This is the outer forearm of a below-elbow prosthesis: it joins the wrist unit to the wearer's socket, passes on a 300 N pull, and must look like glossy skin without a seam. Distances run from its wrist end and angles from the thumb side toward the palm: a 52 mm wrist housing, with an O-ring at 4.5 mm, fills the first 34 mm, with M3 threads at 14.2 mm (120°, 195°, 285°); a 12 mm push button sits at 25.5 mm (160°), a 21.7 mm valve seat at 95 mm (35°, tilted 25°) and a 22 x 51 mm panel at 132 mm (4°), whose hooks snap under the long edges, 2.5 mm thick, of an 18 x 47 mm opening; the socket has four M3 threads at 229 mm (45° and every 90° on) and a sealing ring at 242 mm that needs an 84.3 mm bore. The battery and socket enter from the elbow, whose crook must stay free to bend, and 200 are needed a year for use in rain and sun.

A seamless gloss rules out a split mould along the arm. I injection-mould the shell in ASA, which stands sunlight and takes paint, in a cavity that is one polished cup. The outside widens from 59 mm at the wrist to about 91 mm at the elbow, so the piece leaves the cup and the core draws out at the wide end.

The wall is 2.5 mm. At the wrist it thickens into a collar, which is bored to 52.1 mm after moulding because the housing needs a truer seat than a moulded one. The thicker wall also takes the countersinks of the three screws, which share the pull at 100 N each.

The panel sits in a recess with 3° of draft, formed by a single slide. The backing behind the recess runs out toward the wrist, so it doesn't trap the core. Valve, button and screw holes are drilled afterwards, which saves more slides. The screw and button holes lie between the two sealing rings and would let rain in, so I bed all seven screw heads in neutral-cure silicone, which is kind to ASA and goes on after the paint. A ring of it is also spread in the collar round the button's hole before the housing slides in, and fills the 0.05 mm gap between them. What squeezes into the hole is wiped out before the button is fitted, so that the button runs free. Whoever takes out a screw or the housing must renew the silicone. The elbow end is cut 12 mm shorter in the crook than behind it.

The part in FreeCAD (millimetres):

```python
"""Forearm shell. Its wrist end lies at y = -8, and y points to the hand; z points to the thumb side and the crook of the elbow, x out of the palm."""

import math
import FreeCAD as App
import Part
from FreeCAD import Vector

M3_CLEAR = 3.4
M3_SINK = 6.75
HOUSING_FRONT = -8
HOUSING_ROOM = 42.6
REAR_BUSH = (30, -31, -25.5)
RELEASE_ANGLE = 160
CATCH_T = 5
CATCH_Y = REAR_BUSH[1] - CATCH_T / 2
RELEASE_D = 12
RELEASE_L = 9
COLLAR_BORE = 52.1
COLLAR_END = -41
DETENT_Y = -22.2
HOUSING_SCREWS = (120, 195, 285)
SHELL_LINE, SHELL_T, SHELL_EDGE = [(29.5, -8), (29.8, -25), (30.6, -48), (33, -80), (34.5, -115), (35.8, -150), (37.3, -185), (42, -222), (45, -255), (46, -285)], 2.5, 3
RECESS_DRAFT, BACKING, BACKING_T = 3, (7, 8, 15), 1.2  # under the panel's land: half widths of its thin middle, and of the two ribs that the hooks catch
SHELL_TRIM = [(-254, 55), (-254, 26, 14), (-266, 10, 14), (-266, -55), (-310, -55), (-310, 55)]  # y, z: cut away at the elbow, 12 further in at its crook
SOCKET_SCREWS = (45, 135, 225, 315)
SOCKET_SCREW_Y = -237
VALVE_Y = -103
VALVE_ANGLE = 35
VALVE_TILT = 25
SEAT_HOLE_D = 22
PANEL_Y, PANEL_ANGLE, PANEL, PANEL_R, PANEL_LAND = -140, 4, (22, 51, 5), 6, 2.3
PANEL_HOLE = (18, 47)
X = Vector(1, 0, 0)
Y = Vector(0, 1, 0)
Z = Vector(0, 0, 1)


def radial(angle, y, r, tilt=0):
    """The frame on the arm at that angle from z toward x: z points outward, y along the arm, tilted down toward the hand."""
    around = App.Rotation(Y, angle)
    return App.Placement(around.multVec(Vector(0, y, r)), around * App.Rotation(X, -tilt))


def raised(frame, height):
    """The frame moved along its z."""
    return frame * App.Placement(Vector(0, 0, height), App.Rotation())


def shell_r(y):
    (r0, y0), (r1, y1) = next(pair for pair in zip(SHELL_LINE, SHELL_LINE[1:]) if pair[1][1] <= y)
    return r0 + (r1 - r0) * (y - y0) / (y1 - y0)


def shell_slope(y):
    return math.degrees(math.atan((shell_r(y - 20) - shell_r(y + 20)) / 40))


ALONG_ARM = App.Placement(Vector(0, 0, 0), App.Rotation(X, -90))  # turned pieces of the wrist
LAND = radial(PANEL_ANGLE, PANEL_Y, shell_r(PANEL_Y) - PANEL_LAND, shell_slope(PANEL_Y))
VALVE = radial(VALVE_ANGLE, VALVE_Y, shell_r(VALVE_Y), VALVE_TILT)
RELEASE = radial(RELEASE_ANGLE, CATCH_Y, HOUSING_ROOM / 2)


def outline(points):
    return Part.Face(Part.makePolygon(points + points[:1]))


def turned(profile, at):
    """Revolves a profile about the frame's z."""
    solid = outline([Vector(r, 0, z) for r, z in profile]).revolve(Vector(0, 0, 0), Z, 360)
    return solid.transformed(at.toMatrix())


def bore(at, d, depth, sink=0.0):
    """A hole that goes down from the frame's origin, countersunk to that diameter."""
    mouth = [(sink / 2, 1.5), (sink / 2, 0), (d / 2, (d - sink) / 2)] if sink else [(d / 2, 0)]
    return turned([(0, mouth[0][1]), *mouth, (d / 2, -depth), (0, -depth)], at)


def forearm_body(wall=0.0):
    line = [Vector(r - wall, y, 0) for r, y in SHELL_LINE]
    spline = Part.BSplineCurve()
    spline.interpolate(line)
    rest = Part.makePolygon([line[-1], Vector(0, line[-1].y, 0), Vector(0, line[0].y, 0), line[0]])
    return Part.Face(Part.Wire([spline.toShape()] + rest.Edges)).revolve(Vector(0, 0, 0), Y, 360)


def collar_profile():
    """The wrist housing's seat, bored after moulding, with a lead-in for the O-ring."""
    r = COLLAR_BORE / 2
    return [(r + 0.45, HOUSING_FRONT), (r, HOUSING_FRONT - 1.5), (r, COLLAR_END - 2)]


def shell_skin():
    body = forearm_body()
    rim = [e for e in body.Edges if abs(e.CenterOfMass.y - HOUSING_FRONT) < 0.01 and isinstance(e.Curve, Part.Circle)]
    return body.makeFillet(SHELL_EDGE, rim)


def shell_room():
    """The inside. The backing of the panel's land runs out toward the wrist, so the core draws out at the elbow."""
    middle, rib, edge = BACKING
    half = [(middle, -BACKING_T), (rib, -SHELL_T), (edge, -SHELL_T), (edge, 5)]
    rear = -PANEL[1] / 2 - SHELL_T
    profile = outline([Vector(x, rear, z) for x, z in half + [(-x, z) for x, z in reversed(half)]])
    backing = profile.extrude(Vector(0, -(PANEL_Y + 5), 0)).transformed(LAND.toMatrix())
    collar = turned([(0, 0), (0, COLLAR_END), (COLLAR_BORE / 2, COLLAR_END), (COLLAR_BORE / 2 + SHELL_T, COLLAR_END - 4 * SHELL_T), (COLLAR_BORE / 2 + SHELL_T, 0)], ALONG_ARM)  # the collar tapers into the wall
    return forearm_body(SHELL_T).cut(collar).cut(backing)


def rounded_rectangle(width, length, r, z):
    x, y = width / 2 - r, length / 2 - r
    centres = [(x, y), (-x, y), (-x, -y), (x, -y)]
    arcs = [Part.makeCircle(r, Vector(cx, cy, z), Z, 90 * k, 90 * k + 90) for k, (cx, cy) in enumerate(centres)]
    edges = []
    for arc, following in zip(arcs, arcs[1:] + arcs[:1]):
        edges += [arc, Part.makeLine(arc.Vertexes[-1].Point, following.Vertexes[0].Point)]
    return Part.Wire(edges)


def drafted(width, length, r, z, height):
    """A rounded block that widens upward by the recess's draft."""
    spread = height * math.tan(math.radians(RECESS_DRAFT))
    bottom = rounded_rectangle(width, length, r, z)
    top = rounded_rectangle(width + 2 * spread, length + 2 * spread, r + spread, z + height)
    return Part.makeLoft([bottom, top], True, True)


def panel_recess(height=5):
    """The panel's land and the opening in it."""
    land = drafted(PANEL[0] + 0.4, PANEL[1] + 0.4, PANEL_R + 0.2, 0, height)
    opening = drafted(*PANEL_HOLE, 3.5, -SHELL_T - 0.5, SHELL_T + 1)
    return land.fuse(opening).removeSplitter().transformed(LAND.toMatrix())


def elbow_trim():
    trim = outline([Vector(-60, c[0], c[1]) for c in SHELL_TRIM]).extrude(Vector(120, 0, 0))
    corners = [Vector(0, c[0], c[1]) for c in SHELL_TRIM if len(c) == 3]
    edges = [e for e in trim.Edges if any(e.CenterOfMass.distanceToPoint(c) < 0.01 for c in corners)]
    return trim.makeFillet(SHELL_TRIM[1][2], edges)


def housing_screws():
    return [radial(angle, DETENT_Y, shell_r(DETENT_Y) - 0.3) for angle in HOUSING_SCREWS]


def socket_screws():
    return [radial(angle, SOCKET_SCREW_Y, shell_r(SOCKET_SCREW_Y), shell_slope(SOCKET_SCREW_Y)) for angle in SOCKET_SCREWS]


shell = shell_skin().cut(shell_room())
shell = shell.cut(turned([(0, HOUSING_FRONT), *collar_profile(), (0, collar_profile()[-1][1])], ALONG_ARM))
shell = shell.cut(elbow_trim())
shell = shell.cut(panel_recess())
shell = shell.cut(bore(raised(VALVE, 10), SEAT_HOLE_D, 25))
shell = shell.cut(bore(raised(RELEASE, RELEASE_L + 1), RELEASE_D + 0.5, RELEASE_L))  # sealed to the housing all round, clear of the button
for seat in housing_screws() + socket_screws():
    shell = shell.cut(bore(seat, M3_CLEAR, 5, M3_SINK))  # the heads are bedded in silicone

result = shell.removeSplitter()
Part.show(result)
```
